Operators read a micrometer head's coarse position, 13 mm in all, from a fixed scale that we need 500 times a year. The scale goes round the head's stem against a 10.4 mm collar; measured from that collar, the stem is 8.75 mm in diameter for 11.9 mm, then becomes a slit tail with an 8.5 mm thread, which must stay free to flex, and a 10.2 mm ring on the tail starts at 17.6 mm. A thimble with a 10.6 mm bore turns over the scale, advancing 0.5 mm a turn, and its reading edge moves from 0.4 to 13.4 mm. The scale carries no drive load, but it is handled and wiped with isopropanol, and its index line must be turned to face the operator at assembly.

Only 0.9 mm separates the stem from the thimble's bore, so this is a thin tube with every mark cut in. It is turned from C360 brass, which reams and engraves cleanly, and satin chromed against handling and wiping.

- **Diameters:** the 8.8 mm bore slips on the stem, and 10.4 mm outside leaves the thimble 0.1 mm all round. No screw head fits in that gap, so the sleeve is bonded, after being turned until its line faces the operator.
- **Length:** 15.8 mm. The thimble's edge still has 2.4 mm of sleeve under it at the outer end, and the ring stays 1.8 mm away. Over the slit tail the bore clears the thread by 0.15 mm, so the tail can flex.
- **Marks:** 0.12 mm deep. Fourteen whole-millimetre marks stand on one side of the index line, every fifth one longer. Thirteen half-millimetre marks stand on the other; without them, a reading could be wrong by one turn.

The model, in build123d:

```python
"""Scale sleeve. The collar's face, from which the brief measures, is at z = 0.6, and z runs toward the ring."""

from math import radians
from build123d import *

FINE = 0.5  # the thimble's advance per turn
TRAVEL = 6.5
SLEEVE_D, SLEEVE_BORE, COLLAR_L, SLEEVE_END = 10.4, 8.8, 0.6, 16.4
THIMBLE_AT = 7.5
TICK_DEPTH = 0.12
TICK_L = 1.5
LONG_TICK_L = 2.5
SCALE_ZERO = THIMBLE_AT - TRAVEL
SLEEVE_TICKS = [(SCALE_ZERO, 14, 1, TICK_L), (SCALE_ZERO, 3, 5, LONG_TICK_L), (SCALE_ZERO + FINE, 13, 1, -TICK_L)]


def section(*points):
    """Half section of a turned piece, as (radius, z)."""
    with BuildSketch(Plane.XZ) as half:
        Polygon(*points, align=None)
    return half.sketch


r = SLEEVE_D / 2
with BuildPart() as sleeve:
    revolve(section((SLEEVE_BORE / 2, COLLAR_L), (r, COLLAR_L), (r, SLEEVE_END), (SLEEVE_BORE / 2, SLEEVE_END)))
    with BuildSketch(), Locations((0, r)):
        RegularPolygon(TICK_DEPTH, 4)
    extrude(amount=SLEEVE_END, mode=Mode.SUBTRACT)
    for first, count, pitch, length in SLEEVE_TICKS:
        with BuildSketch(Plane.YZ), Locations(*[(r + TICK_DEPTH, first + i * pitch) for i in range(count)]):
            RegularPolygon(2 * TICK_DEPTH, 4)
        revolve(axis=Axis.Z if length < 0 else -Axis.Z, revolution_arc=abs(length) / radians(r), mode=Mode.SUBTRACT)

result = sleeve.part
```
